One small flag has to work two optical switches in a press. We need 800 of them a year.

It rides on a sprung head. Datum: the head plate's top is z 0, the press axis x 0, y 0. The plate has M3 threads at (−20, 34) and (−28, 34). Both switches have a slot 3.2 mm wide, centred on x −12 and open to the rear, from y 27.5 to 35, with the beam near y 31.

- **Force switch**, on the crosshead: its beam is at z 17 while the head hangs free, and sinks to z 9 as the springs yield fully. It must be clear at first and break once they have yielded 5 mm, and stay broken.
- **Home switch**, on the fixed bridge: its beam is at z 44 when the head is at its upper stop. It must break 1.5 mm before that.

A hot plate lies below, and there is no load but the flag's own weight.

Both beams lie on one upright line, so one bent strip can serve both. I make it of 1 mm 304 stainless, which needs no coat near the heat. In a 3.2 mm slot it has 1.1 mm of air on each side. It is laser cut, tumbled and bent once.

The foot lies on the head plate with two 3.4 mm holes. The strip rises at x −12 and is 10 mm wide, from y 29 to 39, which leaves 1.5 mm to the bottom of the slots.

Its top end is at z 45.5. The home beam sits at z 44 at the upper stop, so the strip breaks it 1.5 mm earlier.

For the force switch, a notch runs from z 12 to 20. The beam starts inside it at z 17 and meets its lower edge after 5 mm. Below that the strip is solid, so the beam stays broken. Behind the notch 4.5 mm of width remains to carry the upper part.

CAD program (CadQuery, mm):

```python
"""Vane."""

import cadquery as cq

THIN = 1
EARLY = 1.5
FLOAT = 8
TRIP = 5
BUSH_L = 30
PLATEN = (112, 76, 16)
PLATEN_Z = 103
SPACER_L = 8
HOOD_Z = PLATEN_Z + PLATEN[2] + SPACER_L
PRESSURE_T = 5
PRESSURE_Z = HOOD_Z + THIN
PRESSURE_TOP = PRESSURE_Z + PRESSURE_T
CROSSHEAD, CROSSHEAD_Z = (186, 48, 18), PRESSURE_TOP + FLOAT
BRIDGE = (180, 48, 12)
BRIDGE_Z = CROSSHEAD_Z + BUSH_L
VANE_X, VANE_SCREWS = -12, [(x, 34) for x in (-20, -28)]
CLEAR = {3: 3.4, 4: 4.5, 5: 5.5, 6: 6.6}


y, beam = VANE_SCREWS[0][1], FLOAT + CROSSHEAD[2] / 2

# sheet bent to an inside radius of one thickness
vane = (
    cq.Workplane("XZ", origin=(0, y + 5, 0))
    .moveTo(VANE_SCREWS[1][0] - 4, 0)
    .hLineTo(VANE_X + THIN / 2 - 2 * THIN)
    .tangentArcPoint((2 * THIN, 2 * THIN))
    .vLineTo(BRIDGE_Z + BRIDGE[2] / 2 + EARLY - PRESSURE_TOP)
    .hLine(-THIN)
    .vLineTo(2 * THIN)
    .tangentArcPoint((-THIN, -THIN))
    .hLineTo(VANE_SCREWS[1][0] - 4)
    .close()
    .extrude(10)
)

screws = cq.Workplane("XY").pushPoints(VANE_SCREWS).circle(CLEAR[3] / 2).extrude(2 * THIN)

# the notch's lower edge breaks the force switch's beam
notch = (
    cq.Workplane("YZ", origin=(VANE_X, 0, 0))
    .center(y + 0.5 - 8 / 2, beam - TRIP + 8 / 2)
    .rect(8, 8)
    .extrude(THIN, both=True)
    .edges("|X")
    .fillet(0.5)
)

result = vane.cut(screws).cut(notch)
```
